A toy robot's white finger block is open on the palm side. It needs a lining in the accent colour, which can change from order to order. One design must suit both hands.

1. The block is a hollow ABS shell, and its open face is the flat rim of a 1.6 mm wall. It is up to 18.6 mm wide over all and ends 17.8 mm below the knuckle pin.
2. Two holes, 2.1 mm wide and at least 5 mm deep, in 4 mm bosses flush with the rim, lie 4.2 mm each side of the middle and 8.6 mm below the pin.
3. Near the pin the fingers close past the palm's edge, so nothing may cover the face less than 2 mm below the pin.
4. It touches whatever the hand holds, up to 10 g, and should look like four fingers.
5. It stays on under a pull of 90 N.
6. 400,000 a year.

Four fingers seen from inside are a thin plate with some relief, and ABS bonds to an ABS block with solvent cement. The plate is 18 mm wide and 1.4 mm thick. It starts 2.2 mm below the pin, clear of the palm's edge, and runs to the fingertips.

Two 2 mm pegs, 3 mm long, locate it and hold the cement. A 90 N pull in line with them puts 90 / (2 x 3.14 mm²) = 14 MPa in them, about a third of what ABS bears. A pull at the fingertips acts 9.2 mm from the pegs. If they alone were cemented, it would bend the plate at 90 x 9.2 / (18 x 1.4² / 6) = 141 MPa and break it. So the block's rim must be cemented too, at the fingertips and along both sides: some 17 mm of its end wall then takes that pull at 90 / (17 x 1.6) = 3.3 MPa, which a sound cemented joint in ABS bears.

Three grooves, 0.35 mm deep, part the fingers. Four pads, 1.1 mm high, form the tips and meet a held object first. The plate is the same to left and right, so it fits both hands. Pegs point one way and relief the other, and a plain two-part mould makes it.

CAD program (build123d, mm):

```python
"""Finger lining."""

import math
from build123d import *

PEG_D = 2
PEG_H = 3


def pairs(*places):
    return [(s * u, v) for u, v in places for s in (1, -1)]


def box(u0, u1, v0, v1, r=None):
    return [(u, v, r) if r else (u, v) for u, v in ((u0, v0), (u1, v0), (u1, v1), (u0, v1))]


def tan(degrees):
    return math.tan(math.radians(degrees))


FINGER_X = -3  # the open side of the finger block
FINGER_GROOVES = [*[box(y - 0.35, y + 0.35, -20, -4.4) for y in (-4.5, 0, 4.5)], box(-7.4, 7.4, -10.7, -10)]  # between the fingers, and across their joints
LINING_T = 1.4
LINING_PEGS = pairs((4.2, -8.6))


def spot(axis, at, h):
    """The point at h along an axis, over a place given in the other two."""
    return Vector({"x": (h, *at), "y": (at[0], h, at[1]), "z": (*at, h)}[axis])


def rod(axis, at, start, end, d, draft=0):
    """A round bar of diameter d at its start, which narrows by its draft."""
    base, length = Plane(spot(axis, at, start), z_dir=spot(axis, (0, 0), end - start)), abs(end - start)
    return Solid.make_cone(d / 2, d / 2 - length * tan(draft), length, base) if draft else Solid.make_cylinder(d / 2, length, base)


def inset_corners(points, inset):
    """The corners of an outline, moved inward: one point for a sharp corner, the three of its arc for a round one."""
    flat = [Vector(*p[:2]) for p in points]
    turn = math.copysign(1, sum(a.cross(b).Z for a, b in zip(flat, flat[1:] + flat[:1])))
    corners = []
    for k, p in enumerate(flat):
        a, b = (p - flat[k - 1]).normalized(), (flat[(k + 1) % len(flat)] - p).normalized()
        bend = math.atan2(a.cross(b).Z, a.dot(b))
        inward = Vector(-(a + b).Y, (a + b).X).normalized() * turn
        p += inward * (inset / math.cos(bend / 2))
        if len(points[k]) == 2:
            corners.append([p])
            continue
        r = max(points[k][2] - inset * math.copysign(1, bend * turn), 0.2)
        leg = r * abs(math.tan(bend / 2))
        corners.append([p - a * leg, p + (b - a).normalized() * (r / math.cos(bend / 2) - r), p + b * leg])
    return corners


def contour(axis, points, h, inset=0):
    """A closed outline at height h; a third number in a point rounds that corner."""
    corners = [[spot(axis, (p.X, p.Y), h) for p in corner] for corner in inset_corners(points, inset)]
    edges = []
    for corner, following in zip(corners, corners[1:] + corners[:1]):
        if len(corner) == 3:
            edges.append(Edge.make_three_point_arc(*corner))
        edges.append(Edge.make_line(corner[-1], following[0]))
    return Wire(edges)


def prism(axis, points, start, end, draft=0, inset=0):
    """An outline drawn out from start to end, which narrows by its draft."""
    base = contour(axis, points, start, inset)
    if not draft:
        return Solid.extrude(Face(base), spot(axis, (0, 0), end - start))
    return Solid.make_loft([base, contour(axis, points, end, inset + abs(end - start) * tan(draft))], ruled=True)


with BuildPart() as lining:
    add(prism("x", box(-9, 9, -17.8, -2.2, 1.2), FINGER_X, FINGER_X - LINING_T, 3))
    add([prism("x", box(y - 2, y + 2, -17.5, -14, 0.9), FINGER_X - LINING_T, FINGER_X - LINING_T - 1.1, 12) for y in (-6.6, -2.2, 2.2, 6.6)])  # fingertips
    add([prism("x", groove, FINGER_X - LINING_T + 0.35, FINGER_X - LINING_T - 2, -2) for groove in FINGER_GROOVES[:3]], mode=Mode.SUBTRACT)
    add([rod("x", p, FINGER_X, FINGER_X + PEG_H, PEG_D) for p in LINING_PEGS])

result = lining.part
```
